Two 80 mm fans in our RF match box blow inward at live capacitor blades. I want an earthed wall between them that also holds the fans. 300 a year, room air.

Measure y from the box's front and z from its underside. The fans' centres are at y 97.5 and 180, z 47. Each has a 76.4 mm bore, a 35 mm hub and four arms 4.2 mm wide, level and upright. M4 countersunk screws come from outside through the painted side panel and the fans' corners, on a 71.5 mm square, and end 3 mm past their inner face. Each fan weighs 77 g. The blades reach to 4.7 mm from that face and carry up to 632 V peak.

Fans and wall slide in sideways past the rear wall's edge. It is at y 220.5, but at y 215.5 between z 87.5 and 97.5. The lid is at z 102.

The fan leads run along z 96 and need tying near y 72 and y 150.

Only 4.7 mm lies between fans and live blades, so the screen is a flat sheet 2.5 mm thick. That leaves 2.2 mm of air and gives each M4 screw 2.5/0.7 = 3.6 turns of thread. It is enough for 77 g fans on four screws each, and no loose nuts can drop among the blades.

The sheet is laser cut from 5052-H32 and tapped. A conductive conversion coat lets it earth through the screws. Their countersinks in the side panel must be masked when it is painted, as the screen has no other path to earth.

Each opening follows the fan's 76.4 mm bore. The metal left in it is a 35 mm disc behind the hub and four 5 mm webs behind the fan's arms, where little air passes anyway.

The screen ends at y 220, which clears the rear wall by 0.5 mm. Above z 87 it steps back to y 210, because the full length would strike the wall's edge at y 215.5. The top rises to z 98 and has two 4.5 mm holes for the cable ties.

CAD program (CadQuery, mm):

```python
"""Fan screen, drawn lying flat: X is the brief's y, and Y is its z."""

import cadquery as cq

CLEAR = {2: 2.4, 3: 3.4, 4: 4.5, 5: 5.3}
FANS, FAN_Z = (97.5, 180), 47
FAN_S = 80
FAN_P = 71.5
FAN_BORE = 76.4
FAN_HUB = 35
SCREEN_T, SCREEN_FROM, SCREEN_TOP = 2.5, 44, 98  # earthed wall between the fans and the live parts
SCREEN_TIES = [(y, SCREEN_TOP - 6) for y in (72, 150)]
FAN_SCREWS = [(y + a * FAN_P / 2, FAN_Z + b * FAN_P / 2) for y in FANS for a in (-1, 1) for b in (-1, 1)]

rear, low, high = FANS[-1] + FAN_S / 2, FAN_Z - FAN_S / 2, FAN_Z + FAN_S / 2
opening = (
    cq.Workplane("XY")
    .circle(FAN_BORE / 2)
    .circle(FAN_HUB / 2)
    .extrude(SCREEN_T)
    .cut(cq.Workplane("XY").rect(FAN_S, 5).extrude(SCREEN_T))
    .cut(cq.Workplane("XY").rect(5, FAN_S).extrude(SCREEN_T))
    .edges("|Z")
    .fillet(2)
)
screen = (
    cq.Workplane("XY")
    .polyline([
        (SCREEN_FROM, low),
        (rear, low),
        (rear, high),
        (rear - 10, high),
        (rear - 10, SCREEN_TOP),
        (SCREEN_FROM, SCREEN_TOP),
    ])
    .close()
    .extrude(SCREEN_T)
    .edges("|Z")
    .fillet(3)
)
for y in FANS:
    screen = screen.cut(opening.translate((y, FAN_Z, 0)))
screen = (
    screen.faces(">Z")
    .workplane(origin=(0, 0, 0))
    .pushPoints(FAN_SCREWS)
    .hole(4)
    .faces(">Z")
    .workplane(origin=(0, 0, 0))
    .pushPoints(SCREEN_TIES)
    .hole(CLEAR[4])
)

result = screen
```
